Design the floor between wet glass work above and drives below. Datum: machine centre, x right, y back; faces at z = 174 and 182.

- Posts below, M5 from above: (−50,−94), (148,−94), (±148,130)
- Drives below: (0,−58.5), (114,198), (−125,−68); 22 mm bearing 2 proud, M4 from above at y ±16.5
- Baskets fall through x ±20, y −30 to 69, and wait left of x = −83, reachable from above
- Screws from below, M4: (−135/−45/149,154), (48/66,51.5/210.5), (73.5,−8/34); M5: (−66,24)
- Threads, M4: (±31,0/38), (−55.8,59/101), (0,164/198); M5: (−141,−87), (−99,−47)
- Loose tray 44 × 72, corners R7, at (0,110)
- M5 idler bolt (114,38), sliding ±2 in y
- Grommet (−90,200): 25 hole, 2 web, 31 flange

Covers leave x ±160, y −112 to 222. Belts pull 26 N. Spilt xylene must drain into a pan below the waiting baskets. 200 yearly.

Everything that must line up stands on this part, so it is one flat piece: 8 mm aluminium tooling plate, milled from both sides on a vacuum table and black anodised. Belt pulls of 26 N hardly load it.

The outline is 316 × 329 mm. A bay in the left edge, from x = −81 and y = −31.5 to 96, leaves the waiting baskets free, and a window 40.4 × 104 lets them fall through.

Each drive gets a 22.1 mm recess, 2.3 deep, from below, which centres it by its bearing. Screws through it, except the idler's, are countersunk, so heads don't foul neighbours. The grommet's seat is milled down to a 2 mm web. The tray sinks in by 1 mm, so it can't wander. The idler's hole is a slot 10 long.

Against spills, a gutter 6 wide and 3.5 deep runs round the wet area. Both ends open into the bay, above the pan. Two shaft holes lie inside it: they are 18 mm wide and flush with the face, so xylene that reached them would run into the drives and not into the pan. More gutter of the same section therefore cuts them off: a U round the hole at (0,−58.5), with legs at x = ±15 that open into the window, under which the pan reaches too, and a cross run at y = −86, and a branch at x = −83 from the front run to the bay, which keeps spills from the hole at (−125,−68). The wheel and the pump that stand over these holes keep off what drips from above.

CAD program (CadQuery, mm):

```python
"""Deck."""

import cadquery as cq

PLATE = 8
DECK_Z, DECK_X, DECK_Y = (174, 182), 158, (-109, 220)
DECK = DECK_Z[1]
DECK_BAY, BAY_Y, DECK_OPENING = -81, (-31.5, 96), (-32, 72)  # two finished baskets stand free in the bay; they come down through the opening
GUTTER_W, GUTTER_DEPTH = 6, 3.5  # runs round all that is wet, and drains at both ends into the drop plate
GUTTER = [(-152, BAY_Y[0] + GUTTER_W), (-152, -103), (96, -103), (96, 181), (-21, 181), (-21, 152), (-31, 142), (-120, 142), (-120, BAY_Y[1] - GUTTER_W)]
WHEEL_GUTTER = [(-15, DECK_OPENING[0] + GUTTER_W), (-15, -86), (15, -86), (15, DECK_OPENING[0] + GUTTER_W)]  # keeps spills from the wheel's shaft hole, and drains through the opening
PUMP_GUTTER = [(-83, -103), (-83, BAY_Y[0] + GUTTER_W)]  # keeps them from the pump's, and drains into the bay
POST_POINTS = [(-50, -94), (148, -94), (-148, 130), (148, 130)]
PARTITION_Y = (150, 158)
PARTITION_SCREW_XS = (-135, -45, 149)
HARNESS_HOLE = (-90, 200)
LARGE_GROMMET = (25, 19, 2, 31)
SLIP = (24, 50, 0.15)  # ISO 8255 coverslip No. 1
BASKET_Y = (-12, 50)
GRIP_Y = BASKET_Y[0] - 16
SHAFT_X = 20
SHAFT_FOOT_X = 31
SHAFT_FOOT_YS = (0, 38)
BLOCK_SCREW_Y = 16.5
BEARING = (8, 22, 7)
PILOT, BEARING_LIP_D = 2, 18  # the upper bearing stands proud and centres the unit in its plate
WHEEL_Y = GRIP_Y - 30.5
STROKE, OVERRUN = 100, 1
ROD_XS = (38, 76)
CARRIAGE_Y = (58, 104)
ROD_BLOCK_T, ROD_BLOCK_SCREWS = 9, 18
ROD_Y = (CARRIAGE_Y[0] - 1 - OVERRUN - ROD_BLOCK_T, CARRIAGE_Y[1] + 1 + STROKE + OVERRUN + ROD_BLOCK_T)
BELT_X = 114
BELT_YS = (38, 198)
RAIL_POST_YS = (164, 198)
TRAY_W = 44
TRAY_Y = (74, 146)
TRAY_SINK = 1
TRANSFER, LAY_X = 55, -0.8  # coverslips are laid on the middle of the narrowest slide
SLIP_X = LAY_X + TRANSFER
SLIP_PLAY = 0.3
MAGAZINE_T = 10
SLIP_GUIDE_LIP = (2, 10)
MAGAZINE_SCREW_YS = (-8, 34)
NEEDLE_Y = 80
PUMP_AT = (-125, -68)
PUMP_KNOBS = [(-16, -19), (26, 21)]
BOTTLE_AT = (-66, 24)
STATION_AT = (LAY_X - TRANSFER, NEEDLE_Y)
STATION_SCREWS = 42
CLEARANCE = {4: 4.5, 5: 5.5}
LEAD_IN = 0.4

TOP = cq.Workplane("XY", origin=(0, 0, DECK))
UNDERSIDE = cq.Workplane(cq.Plane(origin=(0, 0, DECK_Z[0]), xDir=(1, 0, 0), normal=(0, 0, -1)))


def mid(span):
    return (span[0] + span[1]) / 2


def size(span):
    return span[1] - span[0]


def about(middle, width):
    return middle - width / 2, middle + width / 2


def from_below(points):
    """Deck points in the coordinates of the underside, where y is reversed."""
    return [(x, -y) for x, y in points]


def sunk(thread):
    """Hole diameter, head diameter and angle for ISO 10642 countersunk screws."""
    return CLEARANCE[thread], 2.24 * thread, 90


def rounded_block(width, span, radius, z, height):
    """A block with rounded corners, centred on x = 0."""
    return (
        cq.Workplane("XY", origin=(0, mid(span), z))
        .rect(width, size(span))
        .extrude(height)
        .edges("|Z")
        .fillet(radius)
    )


def gutter(run):
    """A gutter along the run, closed across the open space that it drains into."""
    loop = cq.Wire.makePolygon([cq.Vector(x, y, DECK) for x, y in run], close=True)
    bends = [v for v in loop.Vertices() if v.toTuple()[:2] not in (run[0], run[-1])]
    loop = loop.fillet2D(GUTTER_W, bends)
    sides = loop.offset2D(GUTTER_W / 2) + loop.offset2D(-GUTTER_W / 2)
    return TOP.newObject(sides).toPending().extrude(-GUTTER_DEPTH)


ROD_BLOCK_YS = (ROD_Y[0] + ROD_BLOCK_T / 2, ROD_Y[1] - ROD_BLOCK_T / 2)
POCKET_X = about(SLIP_X, SLIP[0] + 2 * SLIP_PLAY)
SLIP_GUIDE_X = about(SLIP_X, size(POCKET_X) + 2 * SLIP_GUIDE_LIP[0])
MAGAZINE_X = (SLIP_GUIDE_X[1], SLIP_GUIDE_X[1] + MAGAZINE_T)

DRIVES = [(0, WHEEL_Y), (BELT_X, BELT_YS[1]), PUMP_AT]
DRIVE_SCREWS = [(x, y + dy) for x, y in DRIVES for dy in about(0, 2 * BLOCK_SCREW_Y)]
DECK_SCREWS = (
    [(x, mid(PARTITION_Y)) for x in PARTITION_SCREW_XS]
    + [(x, y) for x in about(mid(ROD_XS), ROD_BLOCK_SCREWS) for y in ROD_BLOCK_YS]
    + [(mid(MAGAZINE_X), y) for y in MAGAZINE_SCREW_YS]
)
SHAFT_SCREWS = [(x, y) for x in (-SHAFT_FOOT_X, SHAFT_FOOT_X) for y in SHAFT_FOOT_YS]
STATION_POINTS = [(STATION_AT[0], y) for y in about(STATION_AT[1], STATION_SCREWS)]


def make_deck():
    low = DECK_Z[0]
    plan = [(-DECK_X, DECK_Y[0]), (DECK_X, DECK_Y[0]), (DECK_X, DECK_Y[1]), (-DECK_X, DECK_Y[1]), (-DECK_X, BAY_Y[1]), (DECK_BAY, BAY_Y[1]), (DECK_BAY, BAY_Y[0]), (-DECK_X, BAY_Y[0])]
    small_corner = cq.selectors.BoxSelector(
        (-DECK_X - 1, BAY_Y[0] - 1, low - 1), (-DECK_X + 1, BAY_Y[0] + 1, DECK + 1)
    )
    deck = (
        cq.Workplane("XY", origin=(0, 0, low))
        .polyline(plan)
        .close()
        .extrude(PLATE)
        .edges(cq.selectors.StringSyntaxSelector("|Z") - small_corner)
        .fillet(6)
        .edges(small_corner)
        .fillet(2)
    )
    deck = deck.cut(rounded_block(2 * SHAFT_X + 0.4, DECK_OPENING, 3.5, low, PLATE))

    # pilot recesses and shaft holes for the drive units
    pilot_d = BEARING[1] + 0.1
    deck = (
        deck.copyWorkplane(UNDERSIDE)
        .pushPoints(from_below(DRIVES))
        .hole(BEARING_LIP_D)
        .pushPoints(from_below(DRIVES))
        .hole(pilot_d, PILOT + 0.3)
        .faces("<Z")
        .edges("%CIRCLE")
        .filter(lambda e: abs(e.radius() - pilot_d / 2) < 0.001)
        .chamfer(LEAD_IN)
    )

    # counterbored down to the web that the grommet snaps over
    hole, _, web, rim = LARGE_GROMMET
    deck = (
        deck.copyWorkplane(UNDERSIDE)
        .pushPoints(from_below([HARNESS_HOLE]))
        .cboreHole(hole, rim + 2, PLATE - web)
    )

    # the waste tray stands here
    tray_y = about(mid(TRAY_Y), size(TRAY_Y) + 0.6)
    deck = deck.cut(rounded_block(TRAY_W + 0.6, tray_y, 7, DECK - TRAY_SINK, TRAY_SINK))

    deck = deck.cut(gutter(GUTTER)).cut(gutter(WHEEL_GUTTER))
    (pump_x, start), (_, end) = PUMP_GUTTER
    deck = (
        deck.copyWorkplane(TOP)
        .pushPoints([(pump_x, mid((start, end)))])
        .rect(GUTTER_W, end - start)
        .cutBlind(-GUTTER_DEPTH)
    )

    deck = (
        deck.copyWorkplane(TOP)
        .pushPoints([(BELT_X, BELT_YS[0])])  # the idler slides to tighten the belt
        .slot2D(10, CLEARANCE[5], 90)
        .cutBlind(-PLATE)
        .pushPoints(DRIVE_SCREWS)
        .cskHole(*sunk(4))
        .pushPoints(POST_POINTS)
        .cskHole(*sunk(5))
        .pushPoints(SHAFT_SCREWS + STATION_POINTS + [(0, y) for y in RAIL_POST_YS])
        .hole(4)
        .pushPoints([(PUMP_AT[0] + x, PUMP_AT[1] + y) for x, y in PUMP_KNOBS])
        .hole(5)
    )
    return (
        deck.copyWorkplane(UNDERSIDE)
        .pushPoints(from_below(DECK_SCREWS))
        .cskHole(*sunk(4))
        .pushPoints(from_below([BOTTLE_AT]))
        .cskHole(*sunk(5))
    )


result = make_deck()
```
